Air pressed through a helicopter's radiator must not leak back round it inside the cowling. From the middle of the core's foot, the core is 266 mm wide and 153 mm high. The cowling's inside is about 210 mm to each side at 60 mm up, 178 mm at 165 mm up and 245 mm up at the crown; its edge is 25 mm below. Hose spigots of 19 mm stand 144 mm out, 24 mm up on the left and 118 mm on the right. M4 threads lie 144 mm out, 50 and 95 mm up. A 44 mm air duct passes 205 mm up. The pressure is 370 Pa, and the cowling comes off for service. Make 100 a year.

At 370 Pa over some 0.042 m² the plate feels only 16 N, so 1 mm of 5052-H32 is enough, cut flat by laser and held by four M4 screws on the radiator's side tanks.

Its shape is an arch. The inner edge follows the core at 133 mm each side and laps 4 mm under its top. The outer edge follows the cowling at a gap of roughly 5 to 10 mm, so that the shells come off sideways and don't rub when the engine shakes. Left open, that gap would leak too much. Some 830 mm long and 6.5 mm wide, it has 54 cm², and at the full 370 Pa it would pass 0.6 × 0.0054 m² × 25 m/s = 0.08 m³/s, against the 0.21 that the fans give. That is the most it can be, since the fans blow into a shroud on the core, which takes most of the pressure. But even a tenth of it would pass 0.08 × √0.1 = 0.025 m³/s, an eighth of the fans' air, and already hot. The arch also leaves the 25 mm under the core open, another 66 cm² or so.

So soft seals close both. The rim has a lip of 1.5 mm silicone rubber, cut from sheet to the rim's curve, bonded 8 mm onto the plate's back with silicone adhesive and standing 12 mm past it. It bends aft against the cowling, where the air behind holds it shut, and still lets the shells come off. A slit at each of the two sharp lower corners lets it bend there too. The space under the core has silicone foam, 280 mm long, 25 mm deep and 20 mm thick, glued to the core's foot flush with its back, and cut out for the fans' lead, the radiator's feet and the cradle that they stand on. At 266 mm it would meet the plate's legs only edge to edge, so it laps 7 mm in front of each. Under the cradle it goes on as a strip of its own, 144 mm long and 10 mm deep, glued to the cradle and cut out for the heads of the feet's screws.

If 5 cm² in all still stays open, at the slits, the cut-outs and round the duct, it passes at most 0.6 × 0.0005 m² × 25 m/s = 0.0075 m³/s, and at a tenth of the pressure 0.0024 m³/s, about 1 % of the fans' air.

A 22 mm hole round each spigot would just touch the inner edge and leave no web there. So both are cut as slots that open toward the core. The duct passes through a 45 mm hole above the core.

The model, in CadQuery:

```python
"""Baffle."""

import cadquery as cq

CLEAR = {3: 3.4, 4: 4.5, 5: 5.5, 6: 6.6, 8: 9, 10: 11}
POD_FLOOR = 430  # the open underside
BULKHEAD_TOP = 440
CRADLE_SHEET = 2
CRADLE_Z = BULKHEAD_TOP + CRADLE_SHEET
RADIATOR = (64, 310, 153)
RADIATOR_FOOT = 13
RADIATOR_TANK = 22
RADIATOR_LOW = CRADLE_Z + RADIATOR_FOOT
SPIGOT_Y = (RADIATOR[1] - RADIATOR_TANK) / 2
SPIGOTS = {-1: 24, 1: 118}
BAFFLE, BAFFLE_SCREWS = 1, (50, 95)
AIR_DUCT = 44
AIR_DUCT_Z = 660


def mirrored(half):
    """An outline from its right half."""
    return [*half, *((-p[0], *p[1:]) for p in half[::-1] if p[0])]


def make_baffle():
    """An arch round the core that fills the cowling to within 5 to 10 mm.

    The silicone lip bonded on its rim, which closes that gap, and the foam under the core aren't drawn.

    x runs aft from the core's back, y to the right, and z up from the ground: the core's foot is at z = 455.
    """
    half, top = RADIATOR[1] / 2 - RADIATOR_TANK, RADIATOR_LOW + RADIATOR[2] - 4
    # y, z and corner radius
    corners = [
        (half, top, 6),
        (half, POD_FLOOR + 3, 3),
        (147, POD_FLOOR + 3, 3),
        (164, 453, 20),
        (202, 478, 20),
        (206, 552, 40),
        (168, 622, 100),
        (108, 672, 100),
        (0, 697, 200),
    ]

    arch = (
        cq.Workplane("YZ")
        .polyline(mirrored([(y, z) for y, z, _ in corners]))
        .close()
        .extrude(BAFFLE)
    )
    for y, z, r in corners:
        arch = (
            arch.edges("|X")
            .filter(lambda e: abs(abs(e.Center().y) - y) < 0.01 and abs(e.Center().z - z) < 0.01)
            .fillet(r)
        )

    arch = arch.cut(cq.Workplane("YZ").center(0, AIR_DUCT_Z).circle((AIR_DUCT + 1) / 2).extrude(BAFFLE))
    for s, z in SPIGOTS.items():
        notch = (
            cq.Workplane("YZ")
            .center(s * half, RADIATOR_LOW + z)
            .slot2D(2 * (SPIGOT_Y - half) + 22, 22)
            .extrude(BAFFLE)
        )
        screws = (
            cq.Workplane("YZ")
            .pushPoints([(s * SPIGOT_Y, RADIATOR_LOW + h) for h in BAFFLE_SCREWS])
            .circle(CLEAR[4] / 2)
            .extrude(BAFFLE)
        )
        arch = arch.cut(notch).cut(screws)
    return arch


result = make_baffle()
```
